Design the body between a robot's last joint and its force sensor. Measure z from the joint's split toward the tool.

The joint's output rim is 89.88 mm across and ends at z 32, with eight M4 threads on an 80 mm circle from 22.5° and a 3 mm dowel at 11.25°. A seal track 92 mm across must seat at z 9. The fixed head beside it is 98 mm across, and its light ring ends at z 1.5.

The sensor's plate, 89.7 mm across, seats at z 77 with four M4 screws on an 80 mm circle from 0° and two 3 mm dowels at 11.25° and 191.25°. Four 9 mm washers with screws hang 4 mm below it on a 77 mm circle, at 45°. A 62 mm circuit board sits inside. A soft seal ring, 93 mm inside, starts at z 95.

At z 53.5, users need three side mounts (8 mm pilot, two M4 18 mm apart) and, at 180°, an M10 × 0.75 socket. Load is 39 N m in twist or tilt; water jets. We build 400 a year.

Nearly every interface is round and on one axis, so I turn the sleeve from 6061-T6 and mill the rest. It is 98 mm outside, flush with the head.

Between z 32 and 77 the bore narrows to 70 mm. That clears the 62 mm board and leaves a 14 mm wall for the screws. Eight counterbored holes run down that wall from the sensor's side, so the joint's screws are reached before the sensor goes on. Their heads rest on 5 mm of metal. At 39 N m each carries only 39 / (8 × 0.04) = 122 N sideways.

Four flats lie 45.5 mm from the axis. The wall behind them is 10.5 mm, so the M4 threads stay blind and let no water in. Between the flats, leaning scoops 10 mm deep take out metal where no screw passes, and leave 4 mm to the bore and 3.15 mm to the corner where the joint's rim seats. Four pockets 5 mm deep clear the sensor's washers and screws.

The part in CadQuery (millimetres):

```python
"""Head sleeve."""

import math
import cadquery as cq

SPLIT = 2  # each link ends this far from its split
SHELL, SEAT, DEPTH, FLANGE = 98, 90, 52, 5
BOLT, BOLT_CIRCLE = 4, 80
TIGHT = 0.02
SHOULDER, SHOULDER_AT, SHOULDER_EDGE = 1, 9, 0.3  # the joint's end is counterbored for the seal track, which is pressed against the shoulder
LEAD_IN, EDGE_BREAK = 0.5, 0.3
SCREWS = 8  # that hold the sleeve to the joint
BOLT_TURN = 22.5  # the joint's screws stand between the sensor's
DOWEL = 3
DOWEL_DEPTH = 5.5
DOWEL_TURN = 11.25
HEAD_INSET = 20  # the tool roll's module lies this much deeper in the head
SLEEVE_LENGTH = 95
SLEEVE_BORE = 70
BAND_SEAT = 93
BAND_LAP = 3.5
FLATS, FLAT_RADIUS, FLAT_AT, FLAT_HEIGHT, FLAT_CORNER = 4, 45.5, 53.5, 23, 3
FLAT_PILOT, FLAT_PILOT_DEPTH, FLAT_SCREW, FLAT_PITCH, FLAT_THREAD = 8, 4, 4, 18, 6
SCOOP, SCOOP_TOP, SCOOP_DEPTH, SCOOP_LEAN = 32, 37, 10, 16
SENSOR_AT = 77
UPPER_CIRCLE = 80
SENSOR_SCREWS = 4
SENSOR_SCREW = 4
SENSOR_THREAD = 9.5
STOPS = 4
STOP_CIRCLE = 77
STOP_TURN = 45
STOP_POCKET = (12, 5)
TOOL_SOCKET_THREAD, TOOL_SOCKET_FLAT = 10, 2
PITCH = {2.5: 0.45, 3: 0.5, 4: 0.7, 5: 0.8, 6: 1}
TAP_DRILL = {2.5: 2.05, 3: 2.5, 4: 3.3, 5: 4.2, 6: 5}
CLEAR = {2.5: 2.9, 3: 3.4, 4: 4.5, 5: 5.5, 8: 9}
COUNTERBORE = {2.5: 5, 3: 6, 4: 7.5, 5: 9}


def tap(places, d, depth):
    """A blind thread, drilled three pitches deeper."""
    return places.cboreHole(TAP_DRILL[d], d, depth, depth + 3 * PITCH[d])


SLEEVE_SEAT = DEPTH - HEAD_INSET
SLEEVE_BOLT_SEAT = SLEEVE_SEAT + FLANGE

shell, seat, bore, band = SHELL / 2, SEAT / 2, SLEEVE_BORE / 2, BAND_SEAT / 2
collar = seat + SHOULDER
top = SLEEVE_LENGTH + BAND_LAP

body = (
    cq.Workplane("XZ")
    .polyline([
        (seat, SHOULDER_AT + SHOULDER_EDGE), (seat + SHOULDER_EDGE, SHOULDER_AT),
        (collar, SHOULDER_AT),
        (collar, SPLIT + LEAD_IN), (collar + LEAD_IN, SPLIT),
        (shell - EDGE_BREAK, SPLIT), (shell, SPLIT + EDGE_BREAK),
        (shell, SLEEVE_LENGTH - EDGE_BREAK), (shell - EDGE_BREAK, SLEEVE_LENGTH),
        (band, SLEEVE_LENGTH),
        (band, top - EDGE_BREAK), (band - EDGE_BREAK, top),
        (seat + EDGE_BREAK, top), (seat, top - EDGE_BREAK),
        (seat, SENSOR_AT), (bore, SENSOR_AT),
        (bore, SLEEVE_SEAT), (seat, SLEEVE_SEAT),
    ])
    .close()
    .revolve(360, (0, 0, 0), (0, 1, 0))
)

flat = (
    cq.Workplane("XY")
    .box(10, 50, FLAT_HEIGHT, centered=(False, True, True))
    .edges("|Y").fillet(FLAT_CORNER)
    .translate((FLAT_RADIUS, 0, FLAT_AT))
)
scoop = (
    cq.Workplane("XY")
    .center(SCOOP / 2, 0)
    .circle(SCOOP / 2)
    .extrude(45)
    .rotate((0, 0, 0), (0, 1, 0), SCOOP_LEAN)
    .translate((shell - SCOOP_DEPTH, 0, SCOOP_TOP))
)
for k in range(FLATS):
    turn = 360 * k / FLATS
    body = body.cut(flat.rotate((0, 0, 0), (0, 0, 1), turn))
    body = body.cut(scoop.rotate((0, 0, 0), (0, 0, 1), 45 + turn))

for k in range(FLATS):
    turn = math.radians(360 * k / FLATS)
    x, y = math.cos(turn), math.sin(turn)
    face = cq.Workplane(cq.Plane((FLAT_RADIUS * x, FLAT_RADIUS * y, FLAT_AT), (-y, x, 0), (x, y, 0)))
    screws = body.copyWorkplane(face).pushPoints([(-FLAT_PITCH / 2, 0), (FLAT_PITCH / 2, 0)])
    body = tap(screws, FLAT_SCREW, FLAT_THREAD)
    if k == TOOL_SOCKET_FLAT:
        body = body.copyWorkplane(face).pushPoints([(0, 0)]).hole(TOOL_SOCKET_THREAD, 14)  # for the tool's socket
    else:
        body = body.copyWorkplane(face).pushPoints([(0, 0)]).hole(FLAT_PILOT, FLAT_PILOT_DEPTH)

sensor_face = cq.Workplane("XY", origin=(0, 0, SENSOR_AT))
joint_face = cq.Workplane("XY", origin=(0, 0, SLEEVE_SEAT))

body = (
    body.copyWorkplane(sensor_face)
    .polarArray(BOLT_CIRCLE / 2, BOLT_TURN, 360, SCREWS)
    .cboreHole(CLEAR[BOLT], COUNTERBORE[BOLT], SENSOR_AT - SLEEVE_BOLT_SEAT, SENSOR_AT - SLEEVE_SEAT)
)
body = (
    body.copyWorkplane(joint_face)
    .polarArray(BOLT_CIRCLE / 2, DOWEL_TURN, 360, 1)
    .circle((DOWEL + 0.05) / 2)
    .cutBlind(FLANGE)
)
body = tap(
    body.copyWorkplane(sensor_face).polarArray(UPPER_CIRCLE / 2, 0, 360, SENSOR_SCREWS),
    SENSOR_SCREW, SENSOR_THREAD,
)
body = (
    body.copyWorkplane(sensor_face)
    .polarArray(UPPER_CIRCLE / 2, DOWEL_TURN, 360, 2)
    .hole(DOWEL - TIGHT, DOWEL_DEPTH)
)
# room for the stops' screws
body = (
    body.copyWorkplane(sensor_face)
    .polarArray(STOP_CIRCLE / 2 - STOP_POCKET[0] / 2, STOP_TURN, 360, STOPS)
    .slot2D(2 * STOP_POCKET[0], STOP_POCKET[0])
    .cutBlind(-STOP_POCKET[1])
)

result = body
```
